Each elbow of a therapy robot turns on a metal pin with an M5 thread in both ends. The same cap closes either end.

Heights are from the metal face on which the cap bears.
- One end: the pin's own end, Ø10.9 across its flat. The plastic round it lies up to 0.5 mm above the pin's end, inside a round recess of radius 11; beyond that it is 1 mm above.
- Other end: the inner ring of a ball bearing, 8 mm bore and 10.6 outside. The pin ends 0.5 mm below the ring's face. The outer ring and its block lie level with that face and turn against the cap.
- Screw: M5 × 12, head Ø8.5 × 5; the thread is 11 mm deep. The head must not stand out.
- Room: radius 15, height 9 mm.
- Visible, touched and wiped.
- 80 a year.

One shape has to suit both ends, and both allow contact only near the centre. The cap therefore has a nose, Ø10 × 1 mm, which lies within the bearing's 10.6 mm inner ring and the pin's 10.9 mm flat. The Ø5.5 hole lets the cap sit 0.25 mm off the M5 screw's axis, and even then the nose reaches only to radius 5.25, against the ring's 5.3. A Ø10.5 nose would fit when centred, but off the axis it could overhang the inner ring by 0.2 mm and rub on what turns round it. The nose holds the Ø19 rim 1 mm off the block that turns beneath it.

Above the nose the cap is 7 mm high. A Ø10 counterbore, 5 mm deep, takes the head flush. The screw clamps 3 mm of metal and reaches 9 mm past the bearing face, short of the thread's end.

I turn it from 6061 aluminium, as plastic under a clamped screw would creep and slacken the bearing. The top edge has a 1 mm chamfer. Tumbling takes off the burrs, and black anodising stands up to handling.

The part in build123d (millimetres):

```python
"""Pivot cap. z = 0 is the underside of its rim, 1 mm above the face on which the nose bears."""

from build123d import *

M5_CLEAR = 5.5
LEAD_IN = 0.4
ELBOW_BEARING = (8, 10.6, 16, 5)  # 688: bore, inner ring, outside, width
SPACER_PLAY = 0.1
EDGE = 1
PIVOT_CAP_D = 19
PIVOT_CAP_H = 7
PIVOT_CAP_NOSE = 1
PIVOT_CAP_BORE = (10, 5)
CUT = Mode.SUBTRACT
ON_FLOOR = (Align.CENTER, Align.CENTER, Align.MIN)


def posts(points, d, z0, z1, mode=Mode.ADD):
    with Locations(*[(x, y, min(z0, z1)) for x, y in points]):
        Cylinder(d / 2, abs(z1 - z0), align=ON_FLOOR, mode=mode)


def holes(points, d, z0, z1):
    posts(points, d, z0, z1, CUT)


def bore(d, z0, z1, lead_in=0, at=((0, 0),)):
    """Upright holes, on the z axis unless placed, with a chamfer at the mouth z0."""
    holes(at, d, z0, z1)
    if lead_in:
        with Locations(*[Plane((x, y, z0), z_dir=(0, 0, z1 - z0)) for x, y in at]):
            Cone(d / 2 + lead_in, d / 2, lead_in, align=ON_FLOOR, mode=CUT)


def turned(profile, mode=Mode.ADD):
    """A half section of (diameter, z) points, revolved about z."""
    with BuildSketch(Plane.XZ, mode=Mode.PRIVATE) as section:
        Polygon(*[(d / 2, z) for d, z in profile], align=None)
    revolve(section.sketch, Axis.Z, mode=mode)


def ring_seat(bearing):
    """The diameter of a face that bears on the inner ring alone."""
    return bearing[1] - SPACER_PLAY


def cap_outline(d, h, c):
    return [(d - 2 * LEAD_IN, 0), (d, LEAD_IN), (d, h - c), (d - 2 * c, h)]


def pivot_cap_outline():
    nose = ring_seat(ELBOW_BEARING) - (M5_CLEAR - 5)  # stays on the inner ring even when the cap sits off the M5 screw's axis
    return [(nose, -PIVOT_CAP_NOSE), (nose, 0), *cap_outline(PIVOT_CAP_D, PIVOT_CAP_H, EDGE)]


with BuildPart() as cap:
    turned([(0, -PIVOT_CAP_NOSE), *pivot_cap_outline(), (0, PIVOT_CAP_H)])
    bore(M5_CLEAR, -PIVOT_CAP_NOSE, PIVOT_CAP_H)
    bore(PIVOT_CAP_BORE[0], PIVOT_CAP_H, PIVOT_CAP_H - PIVOT_CAP_BORE[1])

result = cap.part
```
